- Seals and holds a three-wire lead where it leaves a servo's case. Datum: the lead's centre line at the wall's outer face.
- Lead: three joined wires side by side, each 1.4 mm across.
- Wall: 1.37 mm thick. Its notch is 5.4 mm wide, reaches 1.7 above the centre line with corners of 1.3 mm radius, and is open at the seam 1.7 below.
- Cover below the seam: a sealing cord presses up about 1.0 mm behind the outer face. The cover's inner wall face lies 2.28 behind it, with 1.8 mm of depth beyond.
- A lip on the cover has a 7.0 mm wide gap here.
- Inside, a circuit board begins 3.38 mm behind the outer face.
- Tugs by hand when unplugging, bending in use, grease and splashes.
- 30,000 a year.

The part has to seal on all sides and resist a pull, so it is moulded in NBR, which stands grease.

The neck is 0.2 mm wider and 0.2 higher than the notch and is squeezed as the cover closes. Its underside is flat, because the cover's cord presses there.

Three things take the pull. An inner flange, 6.8 x 4.9 x 1.8 mm, overlaps the notch by 0.7 mm at each side. A foot 1.2 mm deep hooks behind the cover's wall. The passage grips the wires: its three bores are 1.1 mm for wires of 1.4, joined by 0.4 mm slots for the webs. How hard a tug it holds must be tested.

Outside, a 1 mm flange covers the notch. A sleeve 4.4 mm long narrows from 6 x 3.4 to 5.8 x 3 mm and keeps the lead from bending sharply at the wall.

The model, in build123d:

```python
"""Cable relief. The origin lies on the lead's centre line, 10.08 mm inside the wall's outer face; the lead leaves toward +y, and the cover lies toward -z."""

import math
from build123d import *

END_Y = 10
LOWER_SEAM = 3
UPPER_SEAM = 23.5
WAIST_Z = (LOWER_SEAM + UPPER_SEAM) / 2  # the case has its size here, and its draft runs both ways
DRAFT = 0.55
COVER_DRAFT = 4
LIP_T = 0.9
LIP = 8.7
DECK = UPPER_SEAM
DECK_T = 1.4
MIDDLE_BAY = 8.55
CEILING_Z = DECK - DECK_T
WIRE_D, LEAD_Z = 1.4, 4.7
RELIEF_ROOT, RELIEF_FLANGE, RELIEF_TIP, RELIEF_R = (6, 3.4), (7.2, 4.6), (5.8, 3), 1.3
RELIEF_FLANGE_T, RELIEF_SLEEVE_L, RELIEF_BLEND = 1, 4.4, 0.25
RELIEF_NECK, RELIEF_INNER, RELIEF_INNER_T, RELIEF_FOOT = (5.4, 3.4), (6.8, 4.9), 1.8, 1.2
RELIEF_SQUEEZE, WIRE_SQUEEZE, WIRE_WEB = 0.1, 0.15, 0.4


def lean(height, angle=DRAFT):
    """What a drafted wall gives away over a height."""
    return height * math.tan(math.radians(angle))


def across(y, size, radius):
    """A rounded rectangle square to the lead."""
    with BuildSketch(Plane.XZ.offset(-y)) as section:
        RectangleRounded(*size, radius)
    return section.sketch


RELIEF_INSIDE, RELIEF_OUTSIDE = MIDDLE_BAY + lean(CEILING_Z - LEAD_Z), END_Y - lean(LEAD_Z - WAIST_Z)
RELIEF_START, RELIEF_END = RELIEF_INSIDE - RELIEF_INNER_T, RELIEF_OUTSIDE + RELIEF_FLANGE_T + RELIEF_SLEEVE_L


def wire_way(length):
    """The passage that grips and seals the three wires and the webs between them, from the relief's inner face outward."""
    with BuildPart() as way:
        with BuildSketch(Plane.XZ.offset(-RELIEF_START)):
            Rectangle(2 * WIRE_D, WIRE_WEB)
            with GridLocations(WIRE_D, 0, 3, 1):
                Circle(WIRE_D / 2 - WIRE_SQUEEZE)
        extrude(amount=-length)
    return way.part


sleeve, (neck_w, neck_h) = RELIEF_OUTSIDE + RELIEF_FLANGE_T, RELIEF_NECK
with BuildPart() as part:
    extrude(across(RELIEF_OUTSIDE, RELIEF_FLANGE, RELIEF_R), -RELIEF_FLANGE_T)
    loft([across(sleeve, RELIEF_ROOT, RELIEF_R), across(RELIEF_END, RELIEF_TIP, RELIEF_R)])
    fillet([edge for face in part.faces().filter_by(Plane.XZ).sort_by(Axis.Y)[1:] for edge in face.edges()], RELIEF_BLEND)
    # Neck, squeezed in its notch, and inner flange; both are flat below, where the cover's seal presses
    for y, length, width, height in ((RELIEF_OUTSIDE, RELIEF_OUTSIDE - RELIEF_INSIDE, neck_w + 2 * RELIEF_SQUEEZE, neck_h + 2 * RELIEF_SQUEEZE),
                                     (RELIEF_INSIDE, RELIEF_INNER_T, *RELIEF_INNER)):
        with BuildSketch(Plane.XZ.offset(-y)) as arch:
            with Locations((0, -neck_h / 2)):
                Rectangle(width, height, align=(Align.CENTER, Align.MIN))
            fillet(arch.vertices().group_by(Axis.Y)[-1], RELIEF_R)
        extrude(amount=length)
    # Foot that hooks behind the cover's wall
    with BuildSketch(Plane.XY.offset(-neck_h / 2)):
        with Locations((0, RELIEF_START)):
            Rectangle(neck_w, LIP - LIP_T - RELIEF_START, align=(Align.CENTER, Align.MIN))
    extrude(amount=-RELIEF_FOOT, taper=COVER_DRAFT)
    add(wire_way(RELIEF_END - RELIEF_START), mode=Mode.SUBTRACT)

result = part.part
```
